Please design the fixed half of a telescoping rail that supports the rear of a rack-mounted unit. It bolts to the rear post and slides inside a channel fixed to the unit.

Measure forward from the post's front face, up and down from the centre line, and outward from the channel's sliding face. Two M5 rivet bushes sit at 15.875 mm up and down, 13.85 mm outward; their 6.5 mm shanks are riveted over to 7.5 mm, flush on the post side. The post's edge is 6.3 mm outward.

The channel is 40 mm high and 4.5 mm deep inside, with 1.2 mm bends, a 31 mm mouth and 43 mm outside height. Its rear end works from 42 to 292 mm and must stop short of the post. Keep 150 mm of guide. An M5 clamp screw crosses on the centre line, 14.5 to 205 mm ahead of that end.

Loads are 49 N down and 250 N toward the post. The channel arrives up to 4 mm off height. Height limit 44.45 mm; dry rooms, bare hands; 40,000 a year.

The channel leaves 4.5 mm of depth, so I make a shallow U in 1.5 mm DC01, 39.4 mm high with edges turned 3.8 mm deep. That gives 0.3 mm above and below. A 0.75 mm inside bend leaves 1.55 mm of straight leg; galvanised strip would want 1.2 mm, so the part is zinc plated after forming.

At 40,000 a year a progressive die pays, with the flange bent last on a brake. Notches relieve both ends of the turned edges, which keep their full depth to 477 mm: 185 mm of guide at the longest setting.

A slot 5.5 mm wide, from 45 to 509 mm, takes the screw at every setting. The 43 mm high heel stops the channel at 7.5 mm. In front, a flat nose tapers from 37 to 27 mm to catch a channel that is off height, and 10 mm ramps lead it onto the edges. The flange holes are countersunk on the post side for the bushes.

CAD program (CadQuery, mm):

```python
"""Rail blade."""

import cadquery as cq
from math import pi

T = 1.5  # sheet
BEND_R = 1.2  # inside, between heel and flange
K = 0.38  # neutral fibre of a bend
CORNER_R = 0.8
RAIL_L, RAIL_W, RAIL_H = 519, 24, 43  # under one rack unit of 44.45
DIMPLE_H = 1.2
PLAY = 0.3  # above and below the blade
BLADE_H = RAIL_H - 2 * T - 2 * PLAY
EDGE_D, EDGE_R = 3.8, T / 2  # turned edges; the channel's lips leave them 0.7 of side play
EDGE_FROM, EDGE_TO = 9, 487
EDGE_ARC, EDGE_LEG = pi / 2 * (EDGE_R + K * T), EDGE_D - EDGE_R - T  # as they lie in the blank
RAMP_L = 10  # the edges' front ends are cut on the slant, and lead the channel on from the nose
RELIEF_W = T
RELIEF_Z = BLADE_H / 2 - EDGE_R - 1.5 * T  # reaches half a thickness past the bend
HEEL_L, NOSE_FROM = EDGE_FROM - RELIEF_W, EDGE_TO + RELIEF_W  # the heel stops the channel
NOSE_H = 37  # lies on the flat between the channel's bends
TIP_H, TAPER_L = 27, 21
SLOT_FROM, SLOT_TO, SLOT_W = 45, 509, 5.5
FLANGE_W, FLANGE_R = RAIL_W - T, 2
POST_PITCH = 31.75  # EIA-310: the outer holes of one rack unit
POST_COLUMNS, CHASSIS_W = 465.1, 432  # EIA-310 hole columns, and the unit between the rails
POST_Y = (POST_COLUMNS - CHASSIS_W) / 2 - DIMPLE_H - T
CLINCH_SHANK_D, FLARE_D = 6.5, 7.5  # riveted over into a countersink, so it needs no wide margin of sheet

# Heel and flange
blade = (
    cq.Workplane("XY", origin=(0, 0, -RAIL_H / 2))
    .polyline([(0, 0), (HEEL_L, 0), (HEEL_L, T), (T, T), (T, FLANGE_W), (0, FLANGE_W)])
    .close()
    .extrude(RAIL_H)
    .edges(cq.selectors.NearestToPointSelector((T, T, 0)))
    .fillet(BEND_R)
    .edges(cq.selectors.NearestToPointSelector((0, 0, 0)))
    .fillet(BEND_R + T)
    .edges("|X and >Y")
    .fillet(FLANGE_R)
    .edges("|Y and >X")
    .fillet(CORNER_R)
)
post_plane = cq.Plane(origin=(0, POST_Y, 0), xDir=(0, 0, 1), normal=(-1, 0, 0))
blade = (
    blade.copyWorkplane(cq.Workplane(post_plane))
    .rarray(POST_PITCH, 1, 2, 1)
    .cskHole(CLINCH_SHANK_D, FLARE_D, 90, T)
)

# Web, with a relief at each end of the turned edges
web_z = RELIEF_Z + RELIEF_W / 2
web = (
    cq.Workplane("XZ")
    .moveTo(HEEL_L, -web_z)
    .threePointArc((HEEL_L + RELIEF_W / 2, -RELIEF_Z), (EDGE_FROM, -web_z))
    .lineTo(EDGE_TO, -web_z)
    .threePointArc((EDGE_TO + RELIEF_W / 2, -RELIEF_Z), (NOSE_FROM, -web_z))
    .lineTo(NOSE_FROM, web_z)
    .threePointArc((EDGE_TO + RELIEF_W / 2, RELIEF_Z), (EDGE_TO, web_z))
    .lineTo(EDGE_FROM, web_z)
    .threePointArc((HEEL_L + RELIEF_W / 2, RELIEF_Z), (HEEL_L, web_z))
    .close()
    .extrude(-T)
)
blade = blade.union(web)

# Turned edges
inside = (
    cq.Workplane("YZ", origin=(EDGE_FROM, T, 0))
    .rect(EDGE_D, BLADE_H - 2 * T, centered=(False, True))
    .extrude(EDGE_TO - EDGE_FROM)
    .edges("|X and <Y")
    .fillet(EDGE_R)
)
edges = (
    cq.Workplane("YZ", origin=(EDGE_FROM, 0, 0))
    .rect(EDGE_D, BLADE_H, centered=(False, True))
    .extrude(EDGE_TO - EDGE_FROM)
    .edges("|X and <Y")
    .fillet(EDGE_R + T)
    .cut(inside)
    .edges("|Z and >Y and <X")
    .fillet(CORNER_R)
)
blade = blade.union(edges)

# Ramps: a straight cut in the blank, which winds round the bend and runs on up the leg
bend_y, bend_z = EDGE_R + T, BLADE_H / 2 - EDGE_R - T
wind = RAMP_L * EDGE_ARC / (EDGE_ARC + EDGE_LEG)
ramp = (
    cq.Workplane(cq.Plane(origin=(EDGE_TO, bend_y, bend_z), xDir=(0, -1, 0), normal=(-1, 0, 0)))
    .rect(EDGE_D, EDGE_D, centered=False)
    .twistExtrude(wind, 90)
)
leg_cut = (
    cq.Workplane("XY", origin=(0, 0, -BLADE_H / 2))
    .polyline([(EDGE_TO - wind, bend_y), (EDGE_TO, bend_y), (EDGE_TO, EDGE_D), (EDGE_TO - RAMP_L, EDGE_D)])
    .close()
    .extrude(BLADE_H)
)
blade = blade.cut(ramp).cut(ramp.mirror("XY")).cut(leg_cut)

# Nose
side = [(NOSE_FROM, NOSE_H / 2), (RAIL_L - TAPER_L, NOSE_H / 2), (RAIL_L, TIP_H / 2)]
nose = (
    cq.Workplane("XZ")
    .polyline([(x, -z) for x, z in side] + side[::-1])
    .close()
    .extrude(-T)
    .edges("|Y")
    .fillet(CORNER_R)
)
blade = blade.union(nose)

# Clamp slot
slot = (
    cq.Workplane("XZ")
    .center((SLOT_FROM + SLOT_TO) / 2, 0)
    .slot2D(SLOT_TO - SLOT_FROM, SLOT_W)
    .extrude(-T)
)
result = blade.cut(slot)
```
